This wall closes one end of an oil-filled transformer tank and gives off heat to still outdoor air. Two go on each tank, 600 a year.

It must shed 1,800 W; reckon with 260 W per square metre of surface that has oil behind it. The oil reaches about 100 °C and presses with up to 48 kPa at the wall's foot.

Measure from the wall's lower edge. A 4 mm tray end is lapped behind the lowest 10 mm, and a 4 mm neck bar behind the top 11 mm; the wall is 1,000 mm high overall. Its upright edges meet two plates 580 mm apart.

Hollow parts can be tied inside by upright stays, 5.8 mm across, which are spot-welded to both sheets no more than 92 mm apart. Our sheet-forming line folds plain sheet but presses no beads.

At 260 W/m², 1,800 W needs 6.9 m². A flat wall of 580 × 1,000 mm offers 0.58 m², so the sheet is folded into deep hollow fins on the corrugating machine.

Thirteen fins at 45 mm pitch fit the width and leave 15.5 mm of flat sheet at each upright edge for the weld. Each fin is 980 mm high, which leaves flat 10 mm rims above and below for the laps. Two faces on thirteen fins need 6.9 / (26 × 0.98) = 0.271 m of depth; I make them 275 mm deep.

The oil gap is 6 mm, so the 5.8 mm stays slide in with 0.2 mm of play. The sheet is 1.5 mm DC01, a soft steel that takes the tight folds. With stays every 92 mm it sees 0.048 × 92² / (2 × 1.5²) = 90 MPa. Unstayed, over the full depth, it would see about 800 MPa.

The part in CadQuery (millimetres):

```python
"""End fin wall."""

import cadquery as cq

FIN_Z0, FIN_Z1, FIN_PITCH = 280, 1260, 45
FIN_T, FIN_GAP, FIN_END, FIN_RIM = 1.5, 6, 15.5, 10  # sheet, oil gap, flat ends and lapped rims
FIN_W = FIN_GAP + 2 * FIN_T
WALL_H = FIN_Z1 - FIN_Z0 + 2 * FIN_RIM
END_FINS = 13
END_DEPTH = 275
count = END_FINS
depth = END_DEPTH

roots = [FIN_END + k * FIN_PITCH for k in range(count)]
wall = cq.Workplane("XY").box(roots[-1] + FIN_W + FIN_END, FIN_T, WALL_H, centered=False)
fins = (
    cq.Workplane("XY", origin=(0, 0, FIN_RIM))
    .pushPoints([(x, 0) for x in roots])
    .box(FIN_W, depth, FIN_Z1 - FIN_Z0, centered=False)
)
gaps = (
    cq.Workplane("XY", origin=(0, 0, FIN_RIM + FIN_T))
    .pushPoints([(x + FIN_T, 0) for x in roots])
    .box(FIN_GAP, depth - FIN_T, FIN_Z1 - FIN_Z0 - 2 * FIN_T, centered=False)
)

result = wall.union(fins).cut(gaps)
```
